- Shell of a robot's wrist joint: holds the drive and carries the next link at a right angle.
- Datum: joint axis, z = 0 at the seam to the turning output.
- Drive, inserted from z = 0: flange 82 mm, seated at z = 23, with twelve M3 screws on a 74 mm circle, first at 15°. Behind it 68 mm across, then a 64 mm circuit board up to z = 101.
- The output's lip seal runs in an 82.4 mm bore near z = 4.
- Next link: plug 75.95 mm across, 10 mm long, axis at z = 58, shoulder 58 mm from the joint axis. Six radial M3 screws, 5.5 mm deep, first at 30°. A 3 mm clocking pin stands out 2 mm at 0°, on the cover's side.
- Cover: rim tilted 10°, highest on the next link's side, crossing the axis at z = 102; three M3 screws on a 77 mm circle, first at 60° from that side.
- A cable bundle of up to 6.6 mm passes beside the drive.
- Peak torque 54 N·m; dust, spatter.
- 150 a year.

Two barrels that meet at a right angle, hollow throughout, would waste most of a solid block. At 150 a year a die doesn't pay either, so the housing is sand cast in A356 round a single core. Only its three ends are machined.

The barrel is 90 mm across with a 4 mm wall. That leaves 7 mm beside the 68 mm drive for the cables. A ring from z = 23 to 30.5 seats the drive, and its 7.5 mm gives the M3 threads 2.5 diameters. Below it, the bored skirt keeps 3.8 mm of wall and is the seal's running face.

The branch is 88 mm across, which leaves 6 mm round the 76 mm socket to sink the screw heads. At 54 N·m each of the six takes about 240 N. A slot in the socket receives the clocking pin.

Three flats inside the rim leave metal for the cover's screws. A 2 mm fillet rounds the crotch outside. The casting is painted, with its fits masked.

The part in CadQuery (millimetres):

```python
"""Small housing."""

import math
import cadquery as cq

CLEAR = {2: 2.4, 3: 3.4, 4: 4.5, 5: 5.5, 6: 6.6, 8: 9, 16: 17}
KEY_D = 3
KEY_OUT = 2
KEY_FIT = 0.03
CROTCH_R = 2

# The socket between two links: its diameter and depth, and its radial screws
socket_d, socket_depth, socket_screw, socket_count = 76, 11, 3, 6
socket_at = socket_depth / 2

# z runs from the seam into the housing, and x toward the branch
r, wall = 45, 4
branch_z, branch_x, branch_r = 58, 58, 44
slope, parting = 10, 44
clamp, sleeve = 3, 68
gear_seat, gear_od, gear_pcd, gear_screw = 20, 82, 74, 3
seat = gear_seat + clamp
ring_end = seat + 2.5 * gear_screw
skirt_d = gear_od + 0.4
cap_r = r - 6.5


def circle_of(pcd, count, start=0):
    """Points evenly spread on a bolt circle."""
    turns = [math.radians(start + 360 * k / count) for k in range(count)]
    return [(pcd / 2 * math.cos(a), pcd / 2 * math.sin(a)) for a in turns]


def branch_of():
    """The face of a housing's branch, with z pointing out of it."""
    return cq.Workplane(cq.Plane(origin=(branch_x, 0, branch_z), xDir=(0, 0, 1), normal=(1, 0, 0)))


def cap_seat():
    """The slanted rim of a housing; it is highest beside the branch."""
    a = math.radians(slope)
    return cq.Workplane(cq.Plane(origin=(0, 0, branch_z + parting),
                                 xDir=(math.cos(a), 0, math.sin(a)),
                                 normal=(-math.sin(a), 0, math.cos(a))))


def cap_screws():
    return [(x / math.cos(math.radians(slope)), y) for x, y in circle_of(2 * cap_r, 3, 60)]


def key_slot():
    """The slot in a socket's wall that takes the plug's pin."""
    key_depth = socket_at + KEY_D / 2 + 0.3
    width = KEY_D + KEY_FIT
    return (
        branch_of()
        .workplane(offset=-key_depth)
        .center(socket_d / 2, 0)
        .slot2D(2 * KEY_OUT + width, width)
        .extrude(key_depth + 1)
    )


def socket_bore():
    """The bore of the branch's socket, with its lead-in."""
    return (
        cq.Workplane("XZ", origin=(branch_x, 0, branch_z))
        .polyline([(-socket_depth, 0), (-socket_depth, socket_d / 2), (-0.5, socket_d / 2),
                   (1, socket_d / 2 + 1.5), (1, 0)])
        .close()
        .revolve(360, (0, 0), (1, 0))
    )


def sunk_hole():
    """Clearance hole with the 90 degree seat of an ISO 10642 head, sunk just under the top of the branch."""
    hole_r = CLEAR[socket_screw] / 2
    head_r = 2.24 * socket_screw / 2 + 1
    top = branch_r + 0.5
    bottom = socket_d / 2 - 1.5
    return (
        cq.Workplane("XZ", origin=(branch_x - socket_at, 0, branch_z))
        .polyline([(0, bottom), (hole_r, bottom), (hole_r, top - head_r + hole_r), (head_r, top), (0, top)])
        .close()
        .revolve(360, (0, 0), (0, 1))
    )


def housing_skin():
    """The T-shaped outside of a joint housing."""
    barrel = (
        cq.Workplane("XY", origin=(0, 0, 1))
        .circle(r)
        .extrude(3 * r)
        .cut(cap_seat().circle(2 * r).extrude(3 * r))
    )
    # The branch ends inside the barrel, under the rim
    branch = branch_of().circle(branch_r).extrude(-(branch_x - 4))
    return barrel.union(branch).edges("%BSPLINE").fillet(CROTCH_R)


def housing_room(past=1):
    """The cored room in a housing. Three flats under the rim leave metal for the cap's screws."""
    inner = r - wall
    top = branch_z + parting + r * math.tan(math.radians(slope)) + past
    room = (
        cq.Workplane("XY", origin=(0, 0, ring_end))
        .circle(inner)
        .extrude(top)
        .faces("<Z").edges().fillet(2)
        .cut(cap_seat().workplane(offset=-13).circle(2 * r).extrude(3 * r))
        .faces(">Z").edges().fillet(2)
    )
    flats = (
        cq.Workplane("XY", origin=(0, 0, branch_z))
        .polygon(3, 2 * (cap_r - 4) / math.cos(math.pi / 3))
        .extrude(top - branch_z)
    )
    mouth = (
        cq.Workplane("XY", origin=(0, 0, branch_z))
        .circle(inner)
        .extrude(top - branch_z)
        .intersect(flats)
    )
    passage = (
        branch_of()
        .workplane(offset=3 - socket_depth)
        .circle(socket_d / 2 - 2)
        .extrude(-(branch_x - socket_depth - 1))
        .cut(cq.Workplane("XY").box(branch_x, 2 * r, ring_end + 1, centered=(False, True, False)))
    )
    return room.union(mouth).union(passage)


casting = housing_skin().cut(housing_room())

# Skirt, seat and pilot for the drive
skirt, pilot = skirt_d / 2, sleeve / 2
casting = casting.cut(
    cq.Workplane("XZ")
    .polyline([(0, 0), (skirt + 1.5, 0), (skirt, 1.5), (skirt, seat), (pilot + 0.5, seat),
               (pilot, seat + 0.5), (pilot, ring_end + 1), (0, ring_end + 1)])
    .close()
    .revolve(360, (0, 0), (0, 1))
)
casting = casting.cut(
    cq.Workplane("XY", origin=(0, 0, seat - 0.5))
    .pushPoints(circle_of(gear_pcd, 12, 15))
    .circle(gear_screw / 2)
    .extrude(ring_end - seat + 2.5)
)

casting = casting.cut(socket_bore()).cut(key_slot())
for k in range(socket_count):
    angle = (180 + 360 * k) / socket_count
    casting = casting.cut(sunk_hole().rotate((0, 0, branch_z), (1, 0, branch_z), angle))

casting = casting.cut(
    cap_seat()
    .workplane(offset=0.5)
    .pushPoints(cap_screws())
    .circle(3 / 2)
    .extrude(-7.5)
)

result = casting
```
